Fixed body of an electric slide. It holds and cools the motor and carries the guide. Datum (x, y, z): front, middle, underside.

- Host plate: eight M6 cap screws at x 25, 73, 121, 169, y ±24, 9 mm sleeves; no access from below.
- Motor: steel tube 37 x 216, axis z 29, front at x 20 behind a 14 mm rod wiper, thrust 255 N either way, removable rearward. Cable stem below, 20.5 mm square, at x 224; rod to x 398.
- Two guide blocks, 34 wide, on z 50.5 at x 37 and 127; M4 on 26 x 26.
- Stop block 22 x 38, front x 158.5, underside z 48.5; 9 kN forward; M4 at x 163.5, 175.5, y ±15.
- Front cover 37.4 x 6, flush; M3 at y ±13, z 4.5.
- Moving channel: inner walls y ±20, flared from z 39.5 to y ±23 at the lower edge, z 35.5. Two 6.3 mm holes through it, at y ±24, pass over the mounting screws and admit a 5 mm key.
- Earth lead: bare M4 thread in the foot. Accessories (magnetic spring, tape sensor): M4 in both sides, 10 apart.
- 40 °C, no fan; up to 70 wide.
- 300 a year, other lengths later.

Fins, bore and feet run the full length, so this is a 6063-T6 extrusion, sawn to 409 mm; later lengths need no new die.

The motor must come out, yet pass heat all round. A 4 mm slit opens the underside, and four M3 screws across the feet close the 37.03 mm seat on the tube. Behind x 124 the bore widens to 37.5, so the motor slides in freely. A 22 mm slot from the rear passes the cable stem. Four fins a side, 8.5 mm deep, cool it.

The mounting screws enter side notches. Their floors lean outward and leave 1.3 mm round the seat.

The guide blocks stand on at least 2.7 mm of metal above the bore, against a shoulder at y 17. Holes of 8 mm from below let their screws in through the empty bore. The stop block sits in a groove 2 mm below the guide seat, whose front wall takes the 9 kN instead of the screws.

The part in CadQuery (millimetres):

```python
"""Base."""

import cadquery as cq

STROKE = 200
OVERTRAVEL = 0.5                # from each end of the stroke to its buffers
GRID = 48
AXIS_Z = 29                     # motor axis
BASE_X = 18                     # from the retracted slide's front face to the base's, x 0 here; SOCKET_X and REAR_X count from there too
PITCH = {2.5: 0.45, 3: 0.5, 4: 0.7, 5: 0.8, 6: 1, 8: 1.25, 22: 1, 23: 1}
CLEARANCE = {2.5: 2.7, 3: 3.4, 4: 4.5, 5: 5.4, 6: 6.3}
RUN_OUT = 2.5                   # pitches of core hole under a blind thread
LEAD_IN = 0.3
BIG_SEAT = (9, 2.1)             # H7 seat for the 9 x 4 centring sleeve
SPARE_PITCH, SPARE_DEPTH = 10, 6  # M4 threads for the magnetic spring and the tape sensor
BLOCK_W = 34
BLOCK_GRID = 26
BLOCK_PATTERN = [(i * BLOCK_GRID / 2, s * BLOCK_GRID / 2) for i in (-1, 1) for s in (1, -1)]
BLOCK_X = (37, 127)             # from the front of the base
STATOR_D = 37
SOCKET_X = 242
BASE_L, BASE_W = 409, 60
FOOT_T = 8
PAD_Y, RELIEF = 19, 0.5         # it stands on two pads
FIN_COUNT, FIN_Z, FIN_PITCH, FIN_TIP, FIN_TAPER, FIN_R = 4, 13.3, 6.5, 2.2, 0.4, 0.4
CORE_Y = 21.5
CORE_TOP, NECK_Z = 35.5, 38
BACK_Y, BACK_TOP, BACK_EDGE = 19, 52.5, 1
BORE_D, BORE_L = STATOR_D + 0.03, 124  # the stator's seat, fine-bored to 37 F7
FREE_BORE_D, BORE_TAPER, BORE_LEAD_IN = 37.5, 1, 0.5  # behind the seat
SLOT_W = 12
SLOT_L, SLOT_R, WIDE_SLOT_W = 20, 5, 22
WIDE_SLOT_X = SOCKET_X - BASE_X - 13
MOUNT_X = [25 + GRID * k for k in range(4)]
MOUNT_HOLES = [(x, s * GRID / 2) for x in MOUNT_X for s in (1, -1)]
NOTCH_W, NOTCH_Y, NOTCH_KNEE, NOTCH_R, NOTCH_FILLET = 14.7, 18.5, 21, 3.2, 0.85
NOTCH_TOP = 34.5                # where its floor has risen to the fins' root
HEAD_SEAT_R = 2                 # at its foot the corners are cut back, to a flat of 10.7 for an ISO 4762 M6 head
FIN_HOLE_X = [86.5 + SPARE_PITCH * k for k in range(3)] + [182.5 + SPARE_PITCH * k for k in range(2)]
EARTH_X, EARTH_Z, EARTH_DEPTH = 50, 4.5, 7
SEAT_Z, SEAT_PLAY = 50.5, 0.2   # guide blocks
BLOCK_HOLES = [(middle + x, y) for middle in BLOCK_X for x, y in BLOCK_PATTERN]
BLOCK_SCREW_Z, HEAD_ROOM = SEAT_Z - 3, 8
STOP_T = 6
STOP_R = 5
SETBACK_L, SETBACK_Z = 4, 37    # the base's back is no wider than the recess, and ends short of it on a land of 1
STOP_SCREWS = [(s * 13, 4.5) for s in (1, -1)]
M3_CBORE, STOP_THREAD = (6, 3.2), 8.5
SLIT_W = 4
CLAMP_X = [37 + 23 * k for k in range(4)]
CLAMP_Z, CLAMP_HEAD_Y, CLAMP_THREAD = 4.2, 13, 7
REAR_BUFFER = (10, 16)
STOP_BLOCK_L = 22
STOP_BLOCK_Z = 48.5
GROOVE_PLAY = 0.1
STOP_BLOCK_SCREWS = [(x, s * 15) for x in (5, 17) for s in (1, -1)]
CHANNEL_L = 400
FRONT_T = 15
REAR_X = FRONT_T + CHANNEL_L
STOP_BLOCK_X = REAR_X - STROKE - OVERTRAVEL - REAR_BUFFER[1] - STOP_BLOCK_L - BASE_X
GROOVE_L = STOP_BLOCK_L + GROOVE_PLAY


def hole(places, d, depth):
    """Drills at the places of a workplane, along its normal."""
    return places.circle(d / 2).extrude(depth)


def core(size):
    return round(size - PITCH[size], 1)


def drilled_depth(size, depth):
    return round(depth + RUN_OUT * PITCH[size], 1)


def tapped(places, size, depth):
    return hole(places, size, depth).union(hole(places, core(size), drilled_depth(size, depth)))


def both_sides(half):
    """An outline from its +y half."""
    return [*half, *[(-y, z) for y, z in reversed(half)]]


def rounded_block(length, width, height, r):
    return cq.Workplane().box(length, width, height, centered=(True, True, False)).edges("|Z").fillet(r)


def extrusion():
    """The outside of the finned extrusion."""
    side = BASE_W / 2
    half = [(PAD_Y, RELIEF), (PAD_Y, 0), (side, 0), (side, FOOT_T), (CORE_Y, FOOT_T + FIN_TAPER)]
    for k in range(FIN_COUNT):
        low = FIN_Z + k * FIN_PITCH - FIN_TIP / 2
        half += [(CORE_Y, low - FIN_TAPER), (side, low), (side, low + FIN_TIP), (CORE_Y, low + FIN_TIP + FIN_TAPER)]
    half += [(CORE_Y, CORE_TOP), (BACK_Y, NECK_Z), (BACK_Y, BACK_TOP - BACK_EDGE), (BACK_Y - BACK_EDGE, BACK_TOP)]
    return (
        cq.Workplane("YZ")
        .polyline(both_sides(half))
        .close()
        .extrude(BASE_L)
        .edges("|X")
        .filter(lambda e: abs(e.Center().y) > CORE_Y - 0.01 and FOOT_T - 0.01 < e.Center().z < NOTCH_TOP)
        .fillet(FIN_R)
    )


def notch_floor(z):
    """y of a notch's floor, which leans out to leave a wall round the stator."""
    return NOTCH_Y + max(z - NOTCH_KNEE, 0) * (CORE_Y - NOTCH_Y) / (NOTCH_TOP - NOTCH_KNEE)


def notch():
    """Room for a mounting screw and its key, on the +y side."""
    out, top = BASE_W / 2 + 1, NECK_Z + NOTCH_R
    room = (
        cq.Workplane("YZ")
        .polyline([(out, FOOT_T), (NOTCH_Y, FOOT_T), (NOTCH_Y, NOTCH_KNEE), (notch_floor(top), top), (out, top)])
        .close()
        .extrude(NOTCH_W / 2, both=True)
        .edges("|Y")
        .edges("<Z")
        .fillet(NOTCH_R)
    )
    room = (
        room.edges()
        .filter(lambda e: all(v.Y < notch_floor(v.Z) + 0.01 for v in e.Vertices()))
        .filter(lambda e: abs(e.Center().x) > 1 or e.Center().z < NOTCH_KNEE - 1)
        .fillet(NOTCH_FILLET)
    )
    head_seat = (
        cq.Workplane("XZ", origin=(0, out, FOOT_T + HEAD_SEAT_R))
        .slot2D(NOTCH_W, 2 * HEAD_SEAT_R)
        .extrude(out - NOTCH_Y)
    )
    return room.union(head_seat)


base = extrusion()

# the stator's seat, and the wider bore behind it
bore = (
    cq.Workplane("XY", origin=(0, 0, AXIS_Z))
    .polyline([(0, 0), (0, BORE_D / 2), (BORE_L, BORE_D / 2), (BORE_L + BORE_TAPER, FREE_BORE_D / 2),
               (BASE_L - BORE_LEAD_IN, FREE_BORE_D / 2), (BASE_L, FREE_BORE_D / 2 + BORE_LEAD_IN), (BASE_L, 0)])
    .close()
    .revolve(360, (0, 0), (1, 0))
)
base = base.cut(bore)

# seat of the guide blocks, with their datum shoulder on the +y side, and the stop block's groove
seat = cq.Workplane("XY", origin=(0, -BLOCK_W / 2 - SEAT_PLAY, SEAT_Z)).box(
    STOP_BLOCK_X, BLOCK_W + SEAT_PLAY, BACK_TOP, centered=False
)
groove = cq.Workplane("XY", origin=(STOP_BLOCK_X, 0, STOP_BLOCK_Z)).box(
    GROOVE_L, BASE_W, BACK_TOP, centered=(False, True, False)
)
base = base.cut(seat).cut(groove)

# recess for the front cover
setback = cq.Workplane("XY", origin=(0, 0, SETBACK_Z)).box(
    2 * SETBACK_L, BASE_W, BACK_TOP, centered=(True, True, False)
)
base = base.cut(rounded_block(2 * STOP_T, 2 * PAD_Y, BACK_TOP, STOP_R)).cut(setback)

# the clamp's slit, from the slot under the wiper to the cable stem's
slit = cq.Workplane().box(2 * BASE_L, SLIT_W, AXIS_Z, centered=(True, True, False))
wide_slot = rounded_block(2 * (BASE_L - WIDE_SLOT_X), WIDE_SLOT_W, AXIS_Z, SLOT_R).translate((BASE_L, 0, 0))
base = base.cut(rounded_block(2 * SLOT_L, SLOT_W, AXIS_Z, SLOT_R)).cut(slit).cut(wide_slot)

clamp_points = [(x, CLAMP_Z) for x in CLAMP_X]
clamp_heads = cq.Workplane("XZ", origin=(0, BASE_W / 2, 0)).pushPoints(clamp_points)
clamp_threads = cq.Workplane("XZ", origin=(0, -SLIT_W / 2, 0)).pushPoints(clamp_points)
base = (
    base.cut(hole(clamp_heads, M3_CBORE[0], BASE_W / 2 - CLAMP_HEAD_Y))
    .cut(hole(clamp_heads, CLEARANCE[3], BASE_W / 2))
    .cut(tapped(clamp_threads, 3, CLAMP_THREAD))
)

# mounting grid, 48 x 48
notches = notch().mirror("XZ", union=True)
for x in MOUNT_X:
    base = base.cut(notches.translate((x, 0, 0)))
mounts = cq.Workplane("XY").pushPoints(MOUNT_HOLES)
lead_in = cq.Solid.makeCone(BIG_SEAT[0] / 2 + LEAD_IN, BIG_SEAT[0] / 2, LEAD_IN)
base = (
    base.cut(hole(mounts, CLEARANCE[6], NECK_Z))  # on past the notch's top, as a way for the key
    .cut(hole(mounts, *BIG_SEAT))
    .cut(mounts.eachpoint(lambda loc: lead_in.moved(loc), True))
)

# the block screws go in from below, through the empty bore
block_screws = cq.Workplane("XY").pushPoints(BLOCK_HOLES)
base = base.cut(hole(block_screws, HEAD_ROOM, BLOCK_SCREW_Z)).cut(hole(block_screws, CLEARANCE[4], BACK_TOP))

stop_block_screws = cq.Workplane("XY", origin=(STOP_BLOCK_X, 0, AXIS_Z)).pushPoints(STOP_BLOCK_SCREWS)
base = base.cut(hole(stop_block_screws, 4, BACK_TOP - AXIS_Z))

stop_screws = cq.Workplane("YZ", origin=(STOP_T, 0, 0)).pushPoints(STOP_SCREWS)
base = base.cut(tapped(stop_screws, 3, STOP_THREAD))

# accessory threads through the lowest fin, and the earth thread
fin_places = cq.Workplane("XZ", origin=(0, BASE_W / 2, FIN_Z)).pushPoints([(x, 0) for x in FIN_HOLE_X])
fin_holes = hole(fin_places, CLEARANCE[4], BASE_W / 2 - CORE_Y)
fin_threads = tapped(fin_places, 4, BASE_W / 2 - CORE_Y + SPARE_DEPTH)
for tool in (fin_holes, fin_threads):
    base = base.cut(tool).cut(tool.mirror("XZ"))
earth = cq.Workplane("ZX", origin=(EARTH_X, -BASE_W / 2, EARTH_Z))
base = base.cut(tapped(earth, 4, EARTH_DEPTH))

result = base
```
